Fan units drop side by side into a cage across a server. Something must stand beside each one to guide it and to separate its air from its neighbour's.

Datum: midway between the cage's front and rear plates (y = 0), z from the chassis underside, in mm.

- The plates' inner faces are at y = ±20.5. Each is 1 thick with slots of 1.2 x 10.2 at z = 84 and 138.
- Fan units are 88 wide at 90 pitch, 96 high, with tops at z = 168. They rest on a shelf at z = 72.
- At the cage's ends the part stands only 3.3 from the chassis wall. Blind rivets are set through that wall afterwards, at (y, z) = (-15.5, 147), (-8.5, 94) and (8.5, 162.5). Before setting they stick in by about 4.
- Six per server, 12,000 a year.

At 90 mm pitch, 88 mm units leave 2 mm between them. A 1 mm sheet takes half of that and leaves the units 1 mm of play. I cut it flat from galvanised steel by laser.

It is 41 mm deep, filling the space between the plates, and stands from z = 74 to z = 167: 2 mm above the shelf and 1 mm below the units' tops.

Two tabs at each end, 10 mm high, pass through the plates' slots and stand out 3 mm behind them. The plates trap the divider, so it needs no fastener.

An unset blind rivet sticks in further than the 3.3 mm beside the wall. Three openings of 6 x 10 mm make room for the rivets; the top one runs out through the upper edge. Every divider gets them, so there is only one kind. The inner ones leak a little air.

CAD program (CadQuery, mm):

```python
"""Fan divider."""

import cadquery as cq

T = 1
TAB = 10
TAB_OUT = 3
ROW_PITCH = 110
BAY_L = 106.4
LATCH_STRIP_T = 1.5
ROWS = [T + LATCH_STRIP_T + BAY_L / 2] + [190 + n * ROW_PITCH for n in range(4)]
SHELL_RIVETS = [(y, 138) for y in (119, *ROWS[1:], 593)] + [(652, 147), (791, 147), (659, 94), (799, 94), (891, 94)]
FAN_WALL_RIVETS = [(676, z) for z in (37, 63, 162.5)]
HOLDER = (88, 40, 96)
FAN_BAY = 41
FAN_WALL_Y = 688
FAN_TOP = 168
FAN_Y = FAN_WALL_Y - FAN_BAY / 2
DIVIDER_TABS = (84, 138)

bottom, top = FAN_TOP - HOLDER[2] + 2, FAN_TOP - 1
divider = (
    cq.Workplane("YZ")
    .center(0, (bottom + top) / 2)
    .rect(FAN_BAY, top - bottom)
    .extrude(T / 2, both=True)
)

tabs = (
    cq.Workplane("YZ")
    .pushPoints([(0, z) for z in DIVIDER_TABS])
    .rect(FAN_BAY + 2 * (T + TAB_OUT), TAB)
    .extrude(T / 2, both=True)
)

behind = [(y - FAN_Y, z) for y, z in SHELL_RIVETS + FAN_WALL_RIVETS[2:] if abs(y - FAN_Y) < FAN_BAY / 2]
windows = cq.Workplane("YZ").pushPoints(behind).rect(6, 10).extrude(T, both=True)  # room to set the side walls' blind rivets

result = divider.union(tabs).cut(windows)
```
